Each steered wheel of a site robot needs a housing that covers its steering gears against grit and paint, holds them in mesh, and passes 1.7 kN of wheel load from a slewing ring to the plate above. Measured from the steering axis and the top face of the ring's fixed race (140 mm across, eight M8 and two M5 threads on a 110 circle, each M5 midway between two M8 and at 90 degrees to the motor's direction), the ring's gear is 224 mm over its teeth and lies 5 to 27 mm down; the motor's axis is 134 mm out, its flange face 37 mm down, with a 56 mm pilot and three M5 screws on a 70 circle, one straight outward from the steering axis and one 90 degrees to either side of it, and its 52 mm pinion has an end screw that reaches up to the race's top face. The plate above has a 60 mm cable hole and the eight M8 holes; the teeth push the gears apart with 0.6 kN at peak, and 800 housings are needed a year.

Mesh depends on the 134 mm between ring and motor, so both seats belong in one piece and one set-up. Milling from 6061-T6 plate gives that directly. A casting would still need the same cuts.

The outline is a 236 mm disc with an 84 mm wide lobe for the motor, 44 mm high. A 228 mm pocket clears the ring's teeth by 2 mm and leaves a 4 mm skirt, which only keeps dirt out. The motor's 56 mm bore clears the pinion by the same 2 mm, and stops 5 mm short of the top, so the pinion is roofed over.

Wheel load goes through the roof, which is 7 mm thick at the race and clamped between race and plate by the M8 screws. A recess 3 mm deep centres the race. Two countersunk M5 screws hold the housing to the ring before the unit is mounted, and lie flush under the plate. The motor's three M5 threads are blind.

The model, in build123d:

```python
"""Steering guard. The z axis is the steering axis and z = 0 the floor, so the top face of the ring's fixed race lies at z = 265; the motor is on +x."""

import math
from functools import cache
from build123d import *

PITCH = {2.5: 0.45, 3: 0.5, 4: 0.7, 5: 0.8, 6: 1, 8: 1.25, 10: 1.5, 16: 1.5, 20: 1, 22: 1, 24: 1.5}
CLEAR = {3: 3.4, 4: 4.5, 5: 5.5, 6: 6.6, 8: 9, 10: 11}
BEAM_Z = 272
GUARD_D, GUARD_Z, GUARD_ROOF, LOBE_D = 236, 228, 262, 84
MODULE = 2
RING_TEETH = 110
PINION_TEETH = 24
STEER_R = MODULE * (RING_TEETH + PINION_TEETH) / 2
RING_RACE = 140
RING_BORE = 60
SEAT_PCD = 110
STEER_PCD = 70
STEER_PILOT = 56
RING_SPIGOT = 3
GUARD_SCREWS = (90, 270)


def level(z):
    return Plane.XY.offset(z)


def polar(pcd, angles, at=(0, 0)):
    """Points on a pitch circle; a number of holes starts half a step from +x."""
    angles = [360 * (k + 0.5) / angles for k in range(angles)] if isinstance(angles, int) else angles
    return [(at[0] + pcd / 2 * math.cos(math.radians(a)), at[1] + pcd / 2 * math.sin(math.radians(a))) for a in angles]


def rounds(plane, points, d, depth, mode=Mode.ADD):
    """Cylinders that stand on a plane; a negative depth goes behind it."""
    with Locations(*[plane * Pos(u, v, depth / 2) for u, v in points]):
        Cylinder(d / 2, abs(depth), mode=mode)


def holes(plane, points, d, depth):
    rounds(plane, points, d, depth, Mode.SUBTRACT)


def tapped(plane, points, d, depth):
    """Blind threads, drilled three pitches deeper than they are tapped."""
    holes(plane, points, d, depth)
    holes(plane, points, round(d - PITCH[d] + 0.01, 1), depth + math.copysign(3 * PITCH[d], depth))


def countersunk(plane, points, d, depth):
    """Clearance holes for ISO 10642 screws whose heads lie in the plane."""
    holes(plane, points, CLEAR[d], depth)
    sink = 1.12 * d - CLEAR[d] / 2
    radii = (1.12 * d, CLEAR[d] / 2)[::1 if depth > 0 else -1]
    with Locations(*[plane * Pos(u, v, math.copysign(sink / 2, depth)) for u, v in points]):
        Cone(*radii, sink, mode=Mode.SUBTRACT)


MIDDLE = [(0, 0)]
SEAT_SCREWS = polar(SEAT_PCD, 8)
STEER_AT = (STEER_R, 0)
STEER_SCREWS = polar(STEER_PCD, (-90, 0, 90), STEER_AT)
RING_POCKET = MODULE * (RING_TEETH + 4)
PINION_ROOF = GUARD_ROOF + 5


@cache
def make_guard():
    """The seats of slewing ring and motor are cut in one set-up, and set the gears' centre distance."""
    with BuildPart() as guard:
        with BuildSketch(level(GUARD_Z)) as section:
            Circle(GUARD_D / 2)
            with Locations((STEER_R / 2, 0)):
                SlotCenterToCenter(STEER_R, LOBE_D)
            fillet([v for v in section.vertices() if abs(abs(v.Y) - LOBE_D / 2) < 0.01 and v.X < STEER_R - 1], 12)
        extrude(amount=BEAM_Z - GUARD_Z)
        holes(level(GUARD_Z), MIDDLE, RING_POCKET, GUARD_ROOF - GUARD_Z)
        holes(level(GUARD_Z), [STEER_AT], STEER_PILOT, PINION_ROOF - GUARD_Z)
        holes(level(GUARD_ROOF), MIDDLE, RING_RACE + 0.04, RING_SPIGOT)
        holes(level(GUARD_ROOF), MIDDLE, RING_BORE, BEAM_Z - GUARD_ROOF)
        countersunk(level(BEAM_Z), polar(SEAT_PCD, GUARD_SCREWS), 5, GUARD_ROOF - BEAM_Z)
        holes(level(GUARD_ROOF), SEAT_SCREWS, CLEAR[8], BEAM_Z - GUARD_ROOF)
        tapped(level(GUARD_Z), STEER_SCREWS, 5, 14)
    return guard.part


result = make_guard()
```
